Close the open end of a robot forearm's barrel over a motor's drive board. The arm works in spray and detergent, and the board must stay dry.

Take the barrel's axis and its end face as datum. The barrel is 62 mm outside and 56 mm inside. Three hexagonal standoffs, 4.5 mm across flats, with M2.5 threads, 4.4 mm deep, end flush with that face, on a 44 mm circle, 120° apart. The board lies 5 mm inside the face, and its leads rise 7 mm from it. On the end face sticks a ring of closed-cell foam, 2 mm thick, which seals best when squeezed to 1.4 mm. Screws will have 0.8 mm sealing washers under their heads.

A dealer opens this end to change the drive, and should not be able to crush the foam by overtightening. We build 120 arms a year, one such end on each.

The foam must be squeezed by the same amount every time, so the cap stops on the standoffs and not on the foam. Three 8 mm posts inside it stand 1.4 mm proud of its rim. When they land, the foam is at 1.4 mm.

The cap is a shallow dish, 62 mm across like the barrel, with a 3 mm side wall, as thick as the barrel's, that presses on the foam, and a 2 mm roof. Its top lies 8 mm beyond the barrel's face. That leaves 11 mm over the board, 4 mm more than the leads need. A 7 mm outer radius sheds water and leaves no sharp corner on a moving arm.

Each post has a 5.4 mm counterbore that sinks the screw's head and gives the sealing washer a flat seat. Under it 1.7 mm of nylon remains. A bare post with a 2.9 mm hole doesn't stop an overtightened screw: the standoff bears on only 11 mm² of nylon, which yields at about 50 MPa, so under 550 N, and an M2.5 screw gives that at 0.3 N m; the post then sinks onto the standoff and squeezes the foam further. So the hole in each post is 4.1 mm wide and takes a sleeve of cold-drawn stainless steel, 4 mm outside, 2.9 mm inside and 1.7 mm long, which carries the screw's force to the standoff. A class 8.8 screw itself yields at about 1800 N while it is tightened. On the sleeve's 6 mm² that is 300 MPa; the sleeve bears about 400, and a standoff of hard brass 350.

The sleeve is bonded in, flush with the post's end, and the adhesive keeps water out round it. The washer also rests on the ledge of nylon round the sleeve, and so holds the cap down on the foam.

Printed PA12 makes posts and dish in one piece without a mould, and paint closes its surface.

CAD program (OpenSCAD, mm):

```openscad
// Forearm end cap, over the drive board. z = 0 is the joint's output face, so the barrel's end face lies on z = -97.1, and the cap's top looks down.

$fn = 192;
eps = 0.01;

HEAD = 4.5;  // of an M2.5 screw
skin = 62;  // the link's barrel
case = 54;  // the cartridge
pillar_d = 2.5;  // thread
pillar_count = 3;
pillar_circle = 44;
pillar_end = -97.1;

SEAL_WASHER = 0.8;  // under each screw that goes through a cap to a drive board
WALL = 4;
CAP_WALL = 2.5;
FOAM_GAP = 1.4;
FORE_CAP = 8;
CAP_SLEEVE = 1.6;  // outside of the steel sleeve that is bonded into each post, in thread diameters; it takes the screw's force

room_d = max(skin - 2 * WALL, case + 2);
rear = pillar_end - FORE_CAP;
seat = pillar_end - CAP_WALL + SEAL_WASHER;

// Places on the pillars' ring at level z.
module ring(z) {
    for (k = [0 : pillar_count - 1])
        rotate([0, 0, 360 * k / pillar_count])
            translate([pillar_circle / 2, 0, z])
                children();
}

// The section of a barrel from z = rear to front, with its rear edge rounded.
module capsule(d, rear, edge, front) {
    steps = $fn / 4;
    polygon(concat(
        [[0, front], [0, rear]],
        [for (k = [0 : steps])
            let (a = 90 * k / steps - 90)
            [d / 2 - edge + edge * cos(a), rear + edge + edge * sin(a)]],
        [[d / 2, front]]
    ));
}

module shell() {
    rotate_extrude()
        difference() {
            capsule(skin, rear, FORE_CAP - 1, pillar_end);
            capsule(room_d, rear + 2, FORE_CAP - 3.5, pillar_end + eps);
            translate([0, pillar_end - FOAM_GAP])
                square([skin, FOAM_GAP + 1]);
        }
}

// Posts of a cap, which stand on the pillars of the cartridge; cut to the cap's skin.
module cap_posts() {
    intersection() {
        ring(pillar_end - 20)
            cylinder(d = 2 * (pillar_d + 1.5), h = 20);
        rotate_extrude()
            capsule(skin - 2, rear + 1, FORE_CAP - 2, 0);
    }
}

module cap_holes() {
    ring(seat - 21)
        cylinder(d = HEAD + 0.9, h = 21);
    ring(seat - eps)
        cylinder(d = CAP_SLEEVE * pillar_d + 0.1, h = CAP_WALL - SEAL_WASHER + 2 * eps);  // with room for the sleeve's adhesive
}

difference() {
    union() {
        shell();
        cap_posts();
    }
    cap_holes();
}
```
